- Lower half of a clamp that holds a satellite antenna on a drone's arm.
- Datum: the tube's axis. The tube is 35 mm in diameter and bent to a 360 mm centreline radius.
- The upper half stops 0.3 mm above the axis. Two M3 x 20 screws come down through it, 21 mm to each side, with their heads seated 12 mm above the axis.
- The antenna's tip stands 77 mm above the axis. A careless hand may push it sideways with 50 N: 3.9 N m about the tube.
- Rain, fertiliser, vibration.
- Two per aircraft, 600 a year.

Grip on a bent tube decides the width. Over 16 mm the tube bows by 16²/(8 x 360) = 0.09 mm, little enough for a straight bore of 35.06 mm. A longer clamp would touch only at its ends and middle.

The cap is milled from 6061-T6. It stops 0.3 mm short of the axis, so the halves never meet and the screws squeeze the tube. At 1 kN a screw and a friction of 0.2, the pair resists about 14 N m, against 3.9.

The ears are nearly 12 mm deep and tapped right through, so the screws engage nearly 8 mm and need no loose nuts. Under the tube 3.5 mm of metal remains, and the lower corners are rounded for hands and hoses. Rounding the profile alone would leave the outer edges of both end faces square and sharp, so they have a 0.5 mm chamfer. The bore's edges lie against the tube and are only deburred, which keeps the grip 16 mm long.

The model, in CadQuery:

```python
"""Clamp cap, drawn upside down: z runs downward from the tube's axis, and y along the tube."""

import cadquery as cq

ARM_D = 35
SPLIT = 0.3
CLAMP_W = 16
CLAMP_LOW = 21
CLAMP_CROWN = 14.5
CLAMP_EAR = (24.5, 12)
CLAMP_SCREW_X = 21
CLAMP_EDGE = 0.5  # chamfer round the end faces


def clamp_section(height):
    half, ear = CLAMP_EAR
    return (
        cq.Workplane("XZ")
        .moveTo(0, SPLIT)
        .lineTo(half, SPLIT)
        .lineTo(half, ear - 1)
        .tangentArcPoint((-1, 1))
        .lineTo(CLAMP_CROWN + 3.2, ear)
        .tangentArcPoint((-3.2, 3.2))
        .lineTo(CLAMP_CROWN, height - 5)
        .tangentArcPoint((-5, 5))
        .lineTo(0, height)
        .mirrorY()
    )


CLAMP_HOLES = [(s * CLAMP_SCREW_X, 0) for s in (-1, 1)]

tube = cq.Workplane("XZ").circle(ARM_D / 2 + 0.03).extrude(CLAMP_W, both=True)
screws = cq.Workplane("XY").pushPoints(CLAMP_HOLES).circle(3 / 2).extrude(CLAMP_EAR[1])

cap = clamp_section(CLAMP_LOW).extrude(CLAMP_W / 2, both=True).cut(tube).cut(screws)
cap = (
    cap.faces("<Y or >Y")
    .edges()
    .filter(lambda edge: edge.Length() < ARM_D)  # the longest is the bore's, and stays square
    .chamfer(CLAMP_EDGE)
)

result = cap
```
